Carries about 4 kg of controls over a vehicle's lift gear, and spreads their heat. Datum: vehicle centre; (x, y) in mm.

- Pillars, M6: (±150, 220), (±190, 572).
- Walls: x = ±222; y = 199 and 587. Above the tray, cable clamps already stand 11 in from the side walls.
- Passing through: lift motor, 90 square, (0, 389), adjustable ±6 in y together with its base plate, whose top is level with the tray's underside and which reaches x = ±75 and y = 442; the motor's fixed M8 clamping screws with 24 washers, (±62, 379) and (±62, 424); lift columns with 62 mm flanges, (±174, 310), already standing; two 7 mm charging leads near (-60, 232), in a window lined with a clip-on rubber edge strip for plate 6.
- M4 screws, as centre and offsets: lift controller (118, 398) ±32, ±42; computer (150, 505) ±51.5, ±49; safety controller (-152, 505) ±49, ±49; converter (-145, 398) ±49, ±36.5; contactors (-40, 285), (30, 285), (100, 285), each 0, ±29; switch bracket (174, 378) ±10, 0.
- M6 insulator studs, 6 long: (114, 243), (-120, 240), (-120, 324).
- M3: board, x = 0 and ±75, y = 465 and 555; resistor (49, 222), (67, 242).
- 100 a year.

One flat plate holds every unit and needs no fold or weld. Aluminium carries the controllers' heat away and weighs a third of steel.

The thickness of 6 comes from the threads. All units are screwed into the plate itself, and the 6 long insulator studs fill their M6 holes without standing out below. The laser cuts outline and openings, and the small holes are then tapped.

The plate is 420 by 374, which leaves 12 to each side wall, and 1 to the cable clamps as it is lowered in. The motor's opening is 156 by 115, and the motor's clamping screws stay in reach. At the full 6 of shift the motor's base plate reaches y = 448, with no gap in height to the tray. The opening's rear edge therefore lies at y = 450, 2 further back. With an opening of 112 it would lie at 447, and the base plate could catch on the tray. The lift columns pass through notches that are open to the side, 72 long, with their inner edge 36 from the column's axis. The 62 flanges clear them when the plate is lowered in.

A rounded window of 84 by 32 lets the leads up, and the edge strip keeps them off the cut metal. The pillar holes are 6.6, for clearance.

CAD program (FreeCAD, mm):

```python
"""Rear tray."""

import math
import FreeCAD as App
import Part
from FreeCAD import Vector

COVER_W = 594
THICK = 12
CABLE_WAY_R = 10
LEAD_WAY = (84, 32)
LEAD_WAY_AT = (-60, 232)
JACK = (174, 310)
LIFT_MOTOR_Y = 389
SWITCH_BRACKET_Y = 358
TRAY_X = 210
TRAY_T = 6
REAR_PILLARS = [(-150, 220), (150, 220), (-190, 572), (190, 572)]
BAR_PITCH = 21
CONTACTORS = {"charge": (-40, 285), "first": (30, 285), "second": (100, 285)}
CONTACTOR_FOOT = 29
DRIVE_BAR_AT, MINUS_BAR_AT = (114, 264), (-120, 282)
RESISTOR_AT, RESISTOR_SCREWS = (58, 232), [(-9, -10), (9, 10)]
INSULATORS = [(DRIVE_BAR_AT[0], DRIVE_BAR_AT[1] - BAR_PITCH), *[(MINUS_BAR_AT[0], MINUS_BAR_AT[1] + k * BAR_PITCH) for k in (-2, 2)]]
SERVO = (76, 96, 32)
COMPUTER = (115, 110, 50)
SAFETY = (110, 110, 60)
CONVERTER = (110, 85, 35)
LIFT_SERVO_AT = (118, 398)
COMPUTER_AT, SAFETY_AT, CONVERTER_AT = (150, 505), (-152, 505), (-145, 398)
MAIN_BOARD_AT = (0, 510)
MAIN_BOARD_HOLES = [(x, y) for x in (-75, 0, 75) for y in (-45, 45)]
SIDES = (1, -1)


def polar(r, angle):
    return r * math.cos(math.radians(angle)), r * math.sin(math.radians(angle))


def circle_of(r, count, start=0):
    return [polar(r, start + k * 360 / count) for k in range(count)]


def four(x, y):
    return [(x, -y), (-x, -y), (-x, y), (x, y)]


def about(centre, points):
    return [(centre[0] + x, centre[1] + y) for x, y in points]


def case_holes(size):
    return four(size[0] / 2 - 6, size[1] / 2 - 6)


CONTACTOR_SCREWS, SWITCH_BRACKET_SCREWS = circle_of(CONTACTOR_FOOT, 2, 90), [(-10, 20), (10, 20)]


def block(xs, ys, zs, radius):
    """A box between limits, its upright edges rounded. One number stands for minus to plus."""
    (x0, x1), (y0, y1), (z0, z1) = (sorted(v) if isinstance(v, tuple) else (-v, v) for v in (xs, ys, zs))
    box = Part.makeBox(x1 - x0, y1 - y0, z1 - z0, Vector(x0, y0, z0))
    upright = [e for e in box.Edges if e.BoundBox.ZLength > (z1 - z0) / 2]
    return box.makeFillet(radius, upright)


def holes(d, at, zs=(-400, 400)):
    return [Part.makeCylinder(d / 2, zs[1] - zs[0], Vector(x, y, zs[0])) for x, y in at]


def cable_way(size, at):
    return block(size[0] / 2, size[1] / 2, THICK, CABLE_WAY_R).translated(Vector(*at, 0))


tray = block(TRAY_X, (208, 582), (0, TRAY_T), 6)
cuts = [block(78, (LIFT_MOTOR_Y - 54, LIFT_MOTOR_Y + 61), TRAY_T, 6)]  # clears the motor's base plate, which reaches 59 back at full shift
for s in SIDES:
    cuts.append(block((s * (JACK[0] - 36), s * COVER_W), (JACK[1] - 36, JACK[1] + 36), TRAY_T, 20))
cuts.append(cable_way(LEAD_WAY, LEAD_WAY_AT))  # for the charging leads
cuts += holes(6.6, REAR_PILLARS)
for at, size in ((LIFT_SERVO_AT, SERVO), (COMPUTER_AT, COMPUTER), (SAFETY_AT, SAFETY), (CONVERTER_AT, CONVERTER)):
    cuts += holes(4, about(at, case_holes(size)))
cuts += holes(4, [p for at in CONTACTORS.values() for p in about(at, CONTACTOR_SCREWS)] + about((JACK[0], SWITCH_BRACKET_Y), SWITCH_BRACKET_SCREWS))
cuts += holes(6, INSULATORS)
cuts += holes(3, about(MAIN_BOARD_AT, MAIN_BOARD_HOLES) + about(RESISTOR_AT, RESISTOR_SCREWS))

result = tray.cut(cuts)
Part.show(result)
```
